Design the spacer that keeps nine small rollers evenly apart round a rod; one sits at each end of the rollers.

- Rollers: axes on a 10.2 mm radius, end journals 2.42 mm across and 4 mm long. The thrust goes through their threads, so the journals carry almost nothing.
- Rod: at most 15.95 mm across, and that only for the 1.6 mm next to the circlip; nearer the rollers it is necked to 14.4 mm.
- Between the rollers' shoulder and the circlip's groove there are 6.1 mm.
- All this turns inside a threaded tube whose crests leave a 25.26 mm bore.
- The spacer turns on the rod at up to 1,875 rpm, in grease, against hardened steel.
- Quantity: 2,000 a year.

With hardly any load, what matters is rubbing on hardened steel, so the ring is phosphor bronze. It is turned from bar, with the journal holes drilled and reamed.

It is 6 mm thick, which leaves 0.1 mm of end play. That thickness also reaches past the rod's neck onto the 1.6 mm band that centres it. The 16 mm bore runs there with at least 0.05 mm of clearance.

Nine 2.5 mm holes give the journals 0.08 mm of play, so the threads and not the ring decide where a roller sits. The holes go right through, and the journals end about 2 mm short of the outer face, clear of the circlip.

The outside is 24.6 mm. That clears the tube's crests by 0.33 mm and leaves 0.85 mm of metal outside each hole. Small chamfers and tumbling remove burrs that would end up in the threads.

The part in build123d (millimetres):

```python
"""Carrier ring."""

import math
from build123d import *

FACE_T = 12
CASE_L = 203
CASE_AT = FACE_T
HOUSING_L = 45
COVER_T = 12
HOUSING_AT = CASE_AT + CASE_L
COVER_AT = HOUSING_AT + HOUSING_L
BODY_L = COVER_AT + COVER_T
STARTS, ROLLERS = 3, 9
MODULE, ROLLER_TEETH = 0.3, 17
ROLLER_PD = MODULE * ROLLER_TEETH
ROD_PD = STARTS * ROLLER_PD
ORBIT_R = (ROD_PD + ROLLER_PD) / 2
JOURNAL_HOLE = 2.5
CARRIER_D = 24.6
CARRIER_BORE = 16
CARRIER_T = 6
CARRIER_EDGE = 0.2


def polar(radius, angle):
    return radius * math.cos(math.radians(angle)), radius * math.sin(math.radians(angle))


def half_section(points):
    """The half section of a turned piece, from (diameter, z) corners; a third number rounds that corner."""
    with BuildSketch(Plane.XZ) as section:
        with BuildLine():
            Polyline([(p[0] / 2, p[1]) for p in points], close=True)
        make_face()
        for d, z, radius in (p for p in points if len(p) == 3):
            fillet(section.vertices().sort_by_distance((d / 2, z, 0))[0], radius)
    return section.sketch


def band(bore, outer, start, end):
    return half_section([(bore, start), (outer, start), (outer, end), (bore, end)])


def cut_through(spots, d):
    with Locations(*spots):
        Cylinder(d / 2, 2 * BODY_L, mode=Mode.SUBTRACT)


with BuildPart() as carrier:
    revolve(band(CARRIER_BORE, CARRIER_D, 0, CARRIER_T), Axis.Z)
    chamfer(carrier.edges().filter_by(GeomType.CIRCLE), CARRIER_EDGE)
    cut_through([polar(ORBIT_R, 360 * k / ROLLERS) for k in range(ROLLERS)], JOURNAL_HOLE)

result = carrier.part
```
